Insulating push rods link a breaker's main shaft to its contacts. Each end of a rod needs an adjustable joint to a pin. All sizes run from the pin's axis toward the rod.

- Pin: 9.95 mm, greased, held in a fork with a 22.4 mm gap. Beside and behind the joint, as seen from the rod, a shaft's surface is 35 mm off.
- Rod: a brass insert, M12, thread 25 mm deep, its face at 30 mm. Turning the joint in or out sets the contacts.
- A 6 mm thin nut locks against that face and must be able to back off.
- Load: 1.1 kN of push while the breaker is closed. Allow double, either way, for the blows of 10,000 operations.
- Dry gas, no maintenance.
- 6,000 needed a year.

An eye bolt does all this in one piece: the eye takes the pin, and the thread sets the length. At 6,000 a year a forging die pays, and saves turning a 28 mm bar down to 12 mm. C45 forges well and is hard enough for the pin; zinc plating protects it.

The eye is a 28 mm ball with two flats, 21 mm apart, so it has 0.7 mm of play on each side in the fork. Its 10 mm hole is reamed after forging. Over the full 21 mm, 2.2 kN presses on the pin with 10.5 MPa, which keeps wear low.

The shank ends 50 mm from the pin, so 20 mm of thread sits in the insert and 5 mm remains for setting. The thread starts at 18 mm. That lets the nut, which sits between 24 and 30 mm, back off by 6 mm. At the thread, 2.2 kN on 84 mm² is 26 MPa.

The model, in CadQuery:

```python
"""Rod eye. Half a turn of it changes the distance from pin to rod by 0.875."""

import cadquery as cq

PIN_D = 10
ROD_EYE = 28
ROD_EYE_W = 21
ROD_EYE_L = 50
ROD_THREAD = 12


def eye_forging(d, length, eye, width):
    """The shank along z, the eye about y."""
    shank = (
        cq.Workplane("XZ")
        .polyline([(0, 0), (d / 2, 0), (d / 2, length - 2), (d / 2 - 1.5, length - 0.7), (0, length)])
        .close()
        .revolve(360, (0, 0, 0), (0, 1, 0))
    )
    return (
        cq.Workplane("XZ")
        .sphere(eye / 2)
        .intersect(cq.Workplane("XY").box(eye + 2, width, eye + 2))
        .union(shank)
    )


forging = eye_forging(ROD_THREAD, ROD_EYE_L, ROD_EYE, ROD_EYE_W)
pin_hole = cq.Workplane("XZ").circle(PIN_D / 2).extrude(ROD_EYE_W, both=True)

result = forging.cut(pin_hole)
```
